A gearhead's cam has to find its own centre while the input hub turns it. Design the loose piece between them, which passes the torque and allows sideways movement in any direction.

- Hub: Ø24 with two flats 15.98 mm apart, between a step at its rear and the cam.
- Cam: its rear face lies 3.6 mm ahead of that step. A slot across this face, at right angles to the hub's flats, is 6 mm wide and 2.1 mm deep. The cam's outside is Ø37.6.
- The cam must be able to move 0.25 mm each way.
- Peak torque 1.6 N m, up to 6,500 rpm, in grease.
- Turning play at the input, both fits together, under 0.004 rad.
- Quantity: 1,200 a year.

Two slides at right angles allow movement in every direction and still drive, so this is an Oldham disc. A rubber coupling would need more than 3.6 mm and would wind up.

The disc is Ø32, inside the cam's outline, and 3.5 mm thick, which leaves 0.1 mm end play. A 16 x 25 mm window slides on the hub's flats. It is 1 mm longer than the hub is wide, twice the travel asked. The tongue on the front is 5.98 mm wide and 2 mm high; the window cuts it into two lugs at the rim, where they have the longest lever.

Each disc is ground to suit its own hub and cam, with 0.01 to 0.02 mm of play in each fit. Over 31.4 mm at the lugs and 17.9 mm at the flats, 0.02 mm gives 0.0013 + 0.0022 = 0.0035 rad, within the 0.004 asked. Fixed widths would miss it: with every width ground within ±0.005 mm, a fit can have 0.03 mm of play, and the two together 0.0019 + 0.0034 = 0.0053 rad. So the disc is ground last, once its hub and cam have been measured, and the three stay together, also as a spare. The model shows both fits at their loosest, with the window 16 mm and the tongue 5.98 mm wide. The force at the flats is only 1.6 / 0.0179 = 90 N, so C45 will do. A turned blank is milled to shape, and the sliding faces are ground.

The model, in FreeCAD:

```python
"""Cross disc 20. Slides along X on the hub and along Y in the cam; z = 0 is its rear face."""

import FreeCAD as App
import Part
from FreeCAD import Vector

SIZES = dict(  # name=(size 20, size 14)
    # Wave generator
    disc=((32, 3.5), (22, 2.5)),         # diameter and thickness
    tongue=((6, 2), (4, 1.5)),           # width and height
    window_r=(3, 2),
    # Input hub and what carries it
    flats=(16, 10),
    hub_seal=((24, 35, 5), (15, 21, 4)),
)
SLIDE = 0.02                             # the most play in either fit: each disc is ground to suit its own hub and cam, with 0.01 to 0.02
FLOAT = 0.25                             # how far the cam can centre itself


class Gearhead:
    """One column of SIZES."""

    def __init__(self, column):
        self.disc = SIZES["disc"][column]
        self.tongue = SIZES["tongue"][column]
        self.window_r = SIZES["window_r"][column]
        self.flats = SIZES["flats"][column]
        self.hub_seal = SIZES["hub_seal"][column]


LARGE = Gearhead(0)


def disc_window(g):
    """Length and width of the opening that slides on the hub's flats."""
    return g.hub_seal[0] + 4 * FLOAT, g.flats


g = LARGE

(d, t), (tongue_w, tongue_h) = g.disc, g.tongue
disc = Part.makeCylinder(d / 2, t + tongue_h)

# Clear both sides of the tongue
side_x = (tongue_w - SLIDE) / 2
for x in (-side_x - d, side_x):
    disc = disc.cut(Part.makeBox(d, 2 * d, tongue_h, Vector(x, -d, t)))

# Window with rounded corners
window_l, window_w = disc_window(g)
window = Part.makeBox(window_l, window_w, t + tongue_h, Vector(-window_l / 2, -window_w / 2, 0))
window = window.makeFillet(g.window_r, [e for e in window.Edges if e.BoundBox.ZLength > t])
disc = disc.cut(window)

result = disc
Part.show(result)
```
